Job: hold the pivot of a swing bolt that clamps the lid of a slurry drum. Two identical ears carry each bolt and there are six bolts a drum, so 1,800 ears a year.

Take the pivot axis as datum. It is level, 404 mm from the drum's axis; the steel drum wall has an outside radius of 381 mm. The ears stand upright on the wall, with 23 mm between their inner faces. A 1/2 in bolt passes through both. Between them turns an eye of 30 mm diameter, with a 28 mm disc spring on each side that pushes the ear outward with 670 N.

The bolt pulls straight down with 17 kN when the drum is at 2 bar. It also swings outward and up, by hand. The lid's rim lies 46 mm below the pivot. Hands work here, in manure and weather.

Each ear takes half the pull, 8.5 kN, at 23 mm from the drum wall. I make it a flat plate of S355, 6.35 mm thick and 50 mm high, welded to the wall along its straight edge. At that root the bending stress is 8,500 × 23.15 / 2,646 = 74 MPa. If the ears alone had to hold back the disc springs, sideways bending would add 46 MPa at the corner, for 120 MPa in all.

The hole is 13.5 mm, an easy fit for the bolt and wider than the plate is thick, so the laser cuts it with the outline. The bolt bears with 8,500 / (12.7 × 6.35) = 105 MPa. The plate reaches 24 mm beyond the hole's centre and 25 mm below it, 21 mm clear of the lid.

The two outer corners are rounded to 10 mm and the piece is tumbled, for the sake of hands. It is plated with the drum.

The part in CadQuery (millimetres):

```python
"""Clevis ear."""

from math import sqrt
import cadquery as cq

PLATE = 6.35
DRUM_R = 381
SWING_R = 404
EAR_L, EAR_H, EAR_GAP, EAR_CORNER, PIVOT_HOLE = 47, 50, 23, 10, 13.5


def drum_wall(radius, side):
    """How far out a round wall lies, at this distance beside the radial line."""
    return sqrt(radius**2 - side**2) + 0.02


root = drum_wall(DRUM_R, EAR_GAP / 2) - SWING_R
ear = (
    cq.Workplane("XY", origin=(root, 0, 0))
    .box(EAR_L, EAR_H, PLATE, centered=(False, True, False))
    .edges("|Z and >X")
    .fillet(EAR_CORNER)
    .faces(">Z")
    .workplane(origin=(0, 0, 0))
    .hole(PIVOT_HOLE)
)

result = ear
```
